One nut holds the handwheel on a hand-operated valve. Measure from its underside.

- It screws onto a bronze sleeve, M30x1.5, whose thread ends 21.9 mm up.
- It presses a 2 mm sheet steel wheel with a 33 mm hole onto the hub below.
- A tube with the same thread is screwed down on top of it as a lock, and needs about 10 mm of the sleeve's thread.
- The wheel's face is flat out to a radius of 22 mm, then rounds off between the spokes.
- The wheel is turned both ways with up to 30 Nm, which a key carries.
- It must come off with a spanner after years of hosing, so it should not rust.
- 1,500 a year.

The thread left over for the tube sets the height. At 11 mm thick, the nut leaves 10.9 mm of the sleeve free above it.

It is turned and threaded from 303 bar, which cuts freely and needs no coating that a spanner could chip. The hexagon is then milled, 46 mm across flats, which leaves 8 mm of wall round the thread.

The lowest 3 mm stay round, 52.5 mm across. This rim bridges the wheel's 33 mm hole and keeps the hexagon's corners off the painted sheet. It bears on the flat middle of the wheel. The top edge has a 2 mm chamfer, and the tube bears on the flat face inside it.

The model, in CadQuery:

```python
"""Wheel nut."""

import math

import cadquery as cq

FINE_D = 30
HEX_AF, HEX_T, HEX_D, HEX_RIM, HEX_CHAMFER = 46, 11, 52.5, 3, 2


def turned(*points):
    """A solid of revolution about z, from its section as (diameter, z)."""
    return (
        cq.Workplane("XZ")
        .polyline([(d / 2, z) for d, z in points])
        .close()
        .revolve(360, (0, 0, 0), (0, 1, 0))
    )


nut = turned((FINE_D, 0), (HEX_D - 1, 0), (HEX_D, 0.5), (HEX_D, HEX_T - HEX_CHAMFER), (HEX_AF - 1, HEX_T), (FINE_D, HEX_T))
around_hex = (
    cq.Workplane("XY")
    .workplane(offset=HEX_RIM)
    .circle(HEX_D)
    .polygon(6, HEX_AF / math.cos(math.pi / 6))
    .extrude(HEX_T)
)

result = nut.cut(around_hex)
```
